Under a manipulator's outer arm, a panel closes part of the open underside and carries the lift valve. Measure along the arm from the elbow axis and sideways from its centreline. The arm's lips reach 125 mm each side and hold M6 nuts at 210, 445 and 680 mm, 116 mm out. An air cylinder lies above the lips' underside, its end caps (up to 176 mm and from 724 mm) by 5 mm and the barrel between them by 9 mm; its port fittings leave the space from 162 to 737 mm free. The valve weighs 1.1 kg and hangs below at 520 mm on four M5 screws from above, 44 mm apart along the arm and 84 mm across. Hoses along the underside must be held at 260 mm, 28 mm to one side, and at 260, 470 and 680 mm, 72 mm to the other. It works indoors, and 100 are made a year.

The panel stays flat: a low rib would fit in the 9 mm under the cylinder's barrel, but none is needed. It is 3 mm 5052 aluminium, laser-cut and painted, and six screws hold it to the arm's lips. It is stiff enough for a 1.1 kg valve, though it hangs on its screws and none is at 520 mm: even strips only 40 mm wide, one along the middle from 445 to 680 mm and one across between the two screws at each of its ends, would together sag less than 0.7 mm under the valve's 11 N.

It runs from 190 to 700 mm, clear of both port fittings, and is 250 mm wide to match the lips. The six edge holes are 7 mm for M6 and the valve's four are 5.5 mm for M5, so all screws find their threads despite small errors in the folded arm.

The hoses need no clips. At each of the four places, two 8 x 3 mm slots stand 9 mm apart across the hose, and a cable tie goes up through one and down through the other.

The part in build123d (millimetres):

```python
"""Valve panel."""

from build123d import *

BOTH = (-1, 1)
ARM_W = 200
ARM_LIP = 25
LIP_Y = ARM_W / 2 + 16
PANEL_X, PANEL_T, PANEL_SCREWS = (190, 700), 3, (210, 445, 680)
COVER_HOLE = 7
LIFT_VALVE_X = 520
UNIT_SCREWS = [(a * 22, b * 42) for a in BOTH for b in BOTH]
PANEL_TIES = {"feed": (260, -28), "run 1": (260, 72), "run 2": (470, 72), "run 3": (680, 72)}
TIE_SLOT, TIE_BRIDGE = (8, 3), 9

with BuildPart() as panel:
    with BuildSketch():
        with Locations((sum(PANEL_X) / 2, 0)):
            RectangleRounded(PANEL_X[1] - PANEL_X[0], ARM_W + 2 * ARM_LIP, 6)
        with Locations(*[(x, side * LIP_Y) for x in PANEL_SCREWS for side in BOTH]):
            Circle(COVER_HOLE / 2, mode=Mode.SUBTRACT)
        with Locations((LIFT_VALVE_X, 0)), Locations(*UNIT_SCREWS):
            Circle(2.75, mode=Mode.SUBTRACT)
        with Locations(*PANEL_TIES.values()), GridLocations(0, TIE_BRIDGE, 1, 2):
            SlotOverall(*TIE_SLOT, mode=Mode.SUBTRACT)
    extrude(amount=PANEL_T)

result = panel.part
```
